- Fixed upright post of a ceiling camera head. The head turns round it by ±150°, and cables pass through it.
- Datum: the base's seat, the 47 mm wide floor of a cup. The floor is 5 mm thick with a 24 mm centring hole. The post is fixed from behind the floor and must go on in one way only.
- Two bearings 30 x 42 x 7: at 9 to 16 mm and 44 to 51 mm above the datum. Their turning housing starts at 8.5 mm. Between their inner rings sits a loose sleeve, 30.2 mm bore, 33.5 mm outside and 28 mm long, which carries the nut's force.
- Worm wheel, bore 25, at 51 to 69 mm, with a 3 x 10 key at 60 mm. Then a 1 mm flag with a 2.8 mm tongue, and an M25 x 1 nut 5 mm thick.
- Each end of the passage takes a plastic liner of 18 mm outside diameter.
- Loads: 4.9 N·m bending from the payload, 60 N pull, 4.8 N·m peak torque.
- Dry rooms; 2,000 a year.

The cables set the size, not the load. With an 18 mm bore, the 30 mm bearing seat sees only about 2 MPa from 4.9 N·m.

I turn it from C45 bar, because it needs ground bearing seats, a fine thread and key seats in thin walls. Under the wheel's key 1.7 mm of steel is left. The diameters fall from the flange upward, so everything slides on from the top: a 33.5 mm shoulder that touches only the inner ring, then 30.01 mm seats for a light press, 25 mm for the wheel, and the thread. A second key seat runs out through the thread and takes the flag's tongue.

The foot is a 46 x 6 mm flange with a 24 mm spigot that centres it. Four M4 threads on a 38 mm circle take screws from behind the floor. One sits 10° off the even pattern, so the spindle fits in one way only. The bore's ends are chamfered for the liners.

CAD program (build123d, mm):

```python
"""Pan spindle. Z = 0 is the worm wheel's middle, 60 mm above the base's seat. Drawn foot down; in use it hangs from its foot."""

import math
from build123d import *

LEAD_IN = 0.4
CUP_FLOOR_Z = 88
CUP_FLOOR_T = 5
WORM_H = 20
PAN_SEAT_Z = 128
HUB_H = 9
FLAG_T = 1
KEY = (3, 10)
KEY_DEPTH = (1.8, 1.4)
NUT_PITCH = 1
NUT_H = 5
NUT_Z = HUB_H + FLAG_T
SHAFT_TOP = NUT_Z + NUT_H
PAN_BEARING = (30, 42, 7)
PAN_SPAN = 35
PAN_WHEEL_BORE = 25
SPINDLE_BORE, SPINDLE_FLANGE, SPINDLE_SPIGOT, SPINDLE_PCD = 18, (46, 6), (24, CUP_FLOOR_T), 38
SPINDLE_SCREWS = (45, 135, 225, 305)  # uneven, so that it goes in one way only
SLIP = 0.02
BEARING_FIT = 0.01  # inner rings are so much tight (k5, with C3 clearance); outer rings have SLIP (G7) and are bedded in removable retaining compound
PAN_JOURNAL = PAN_BEARING[0] + BEARING_FIT
PAN_WHEEL_Z = PAN_SEAT_Z + WORM_H
X = Vector(1, 0, 0)
Z = Vector(0, 0, 1)


def polar(d, degrees):
    return d / 2 * math.cos(math.radians(degrees)), d / 2 * math.sin(math.radians(degrees))


def turned(profile):
    """A solid of revolution about Z from (diameter, z) corners."""
    with BuildPart() as part:
        with BuildSketch(Plane.XZ):
            Polygon(*[(d / 2, z) for d, z in profile], align=None)
        revolve(axis=Axis.Z)
    return part.part


def shoulder_d(bearing):
    """A shoulder that touches the inner ring only."""
    return bearing[0] + 3.5


def far_face(bearing, span):
    """Z of the outer face of the bearing that lies away from the wheel."""
    return -HUB_H - bearing[2] - span


def shaft_top(seat, wheel_bore):
    """Corners of a shaft from its near bearing seat to its threaded end."""
    step, relief, end, run_out = -HUB_H - 0.5, wheel_bore - 1.4 * NUT_PITCH, NUT_Z - 0.3, 2 * NUT_PITCH
    return [(seat, step - LEAD_IN), (seat - 2 * LEAD_IN, step), (wheel_bore - SLIP, step), (wheel_bore - SLIP, end - run_out), (relief, end - run_out),
            (relief, end), (wheel_bore, end), (wheel_bore, SHAFT_TOP - 0.7 * NUT_PITCH), (relief, SHAFT_TOP)]


KEY_SEAT_L, KEY_SEAT_W = KEY[1] + 0.2, KEY[0] - 0.02  # P9
TONGUE_SEAT_Z = HUB_H - 2 + KEY_SEAT_L / 2  # a second seat runs out through the thread and takes the flag's tongue


def key_seat(shaft_d, z):
    with BuildPart() as seat:
        with BuildSketch(Plane(origin=(shaft_d / 2 - KEY_DEPTH[0], 0, z), x_dir=Z, z_dir=X)):
            SlotOverall(KEY_SEAT_L, KEY_SEAT_W)
        extrude(amount=KEY[0])
    return seat.part


SPINDLE_FOOT = CUP_FLOOR_Z - PAN_WHEEL_Z


def spindle_profile():
    (flange, t), (spigot, h), foot, far = SPINDLE_FLANGE, SPINDLE_SPIGOT, SPINDLE_FOOT, far_face(PAN_BEARING, PAN_SPAN)
    outside = [(spigot - 0.8, foot - h), (spigot - SLIP, foot - h + LEAD_IN), (spigot - SLIP, foot), (flange, foot), (flange, foot + t), (shoulder_d(PAN_BEARING), foot + t),
               (shoulder_d(PAN_BEARING), far), (PAN_JOURNAL, far), *shaft_top(PAN_JOURNAL, PAN_WHEEL_BORE)]
    return outside, [(SPINDLE_BORE + 1, SHAFT_TOP), (SPINDLE_BORE, SHAFT_TOP - 0.5), (SPINDLE_BORE, foot - h + 1), (SPINDLE_BORE + 2, foot - h)]


with BuildPart() as spindle:
    add(turned(sum(spindle_profile(), [])))
    add([key_seat(PAN_WHEEL_BORE, z) for z in (0, TONGUE_SEAT_Z)], mode=Mode.SUBTRACT)
    with Locations([(*polar(SPINDLE_PCD, a), SPINDLE_FOOT) for a in SPINDLE_SCREWS]):
        Hole(2, SPINDLE_FLANGE[1] + 1)  # M4

result = spindle.part
```
